- Two jobs in a camera head's pan joint: a running face for a rubber V-ring, and a fixed end stop.
- Datum: top of the reducer's 84 mm flange, which has 12 M3 screw holes on a 74 mm circle. A 64 mm body rises through the middle.
- V-ring: its lip runs between 99 and 103 mm diameter and needs a face 4 mm above the datum.
- Stop pin: turns with the head at 37 mm radius, in an 8 mm sleeve from 6.4 to 12.4 mm above the datum.
- Above is a ceiling at 12.4 mm; around the pin is a turning skirt of 83 mm bore.
- Pan range: 170° each way. Torque at the stop: 54 N m.
- Rain; 12 a year.

The stop sets the material. At 37 mm radius, 54 N m is 1460 N against a small lug. For 170° each way, lug and 8 mm sleeve together may fill only 12.85 mm, so the lug is 4.85 mm thick.

It is 8.4 mm deep radially and stands 7.5 mm above the face. With the force about 5 mm up, its root sees roughly 220 N/mm². That is too near the yield of 6061, so I use 7075.

The ring is turned, 108 mm outside and 64.2 mm inside, and 4 mm thick to put the seal face at its height. A raised band is turned with it, then milled away except for the lug.

Twelve holes let the reducer's own screws hold the ring. Counterbores 2 mm deep sink their heads, which then pass 1.4 mm under the stop sleeve. The lug stands midway between two holes.

The part in build123d (millimetres):

```python
"""Seal ring. Lies on the pan reducer's flange, under its screws. The V-ring runs on it, and its lug ends the pan. z = 0 is the underside of the reducer's 7 mm flange, so the datum, its top, is z = 7."""

import math
from build123d import *

DOWN = (Align.CENTER, Align.CENTER, Align.MAX)
REDUCER_FLANGE = (84, 7)
REDUCER_PCD = 74
REDUCER_BODY = 64
OUTPUT_Z = 20
PAN_POSE = 15
SEAL_FITTED = 9
SEAL_RING_D = 108
PAN_RANGE = 170
PAN_STOP_R = 37
PAN_LUG = (40.5, 18.5)
STOP_SLEEVE = (8, 6)
CLEAR = {3: 3.4, 4: 4.5, 5: 5.5, 6: 6.6, 8: 9, 10: 11}


def half_section(*points):
    """Half of a round piece's section, as (radius, z)."""
    with BuildSketch(Plane.XZ) as section:
        outline(*points)
    return section.sketch


def outline(*points, mode=Mode.ADD):
    turning = sum(a[0] * b[1] - a[1] * b[0] for a, b in zip(points, points[1:] + points[:1]))
    return Polygon(*(points if turning > 0 else points[::-1]), align=None, mode=mode)


def circle_of(pcd, count, z=0, start=0):
    turns = [math.radians(start + k * 360 / count) for k in range(count)]
    return [(pcd / 2 * math.cos(t), pcd / 2 * math.sin(t), z) for t in turns]


def holes(places, d, depth):
    with Locations(*places):
        Cylinder(d / 2, depth, align=DOWN, mode=Mode.SUBTRACT)


SEAL_Z = OUTPUT_Z - SEAL_FITTED
SEAL_SUNK = 2
PAN_LUG_W = 2 * PAN_STOP_R * math.sin(math.radians(180 - PAN_RANGE)) - STOP_SLEEVE[0]


def seal_ring_section():
    bore, r, (lug, top), low = REDUCER_BODY / 2 + 0.1, SEAL_RING_D / 2, PAN_LUG, REDUCER_FLANGE[1]
    return half_section((bore, low), (r, low), (r, SEAL_Z), (lug, SEAL_Z), (lug, top), (bore, top))


with BuildPart() as seat:
    revolve(seal_ring_section(), Axis.Z)
    with BuildSketch(Plane.XY.offset(SEAL_Z)):
        Circle(SEAL_RING_D / 2)
        Rectangle(PAN_LUG_W, SEAL_RING_D, align=(Align.CENTER, Align.MAX), mode=Mode.SUBTRACT)
    extrude(amount=SEAL_FITTED, mode=Mode.SUBTRACT)
    for d, depth in ((CLEAR[3], SEAL_Z), (6, SEAL_SUNK)):
        holes(circle_of(REDUCER_PCD, 12, SEAL_Z, -PAN_POSE), d, depth)

result = seat.part
```
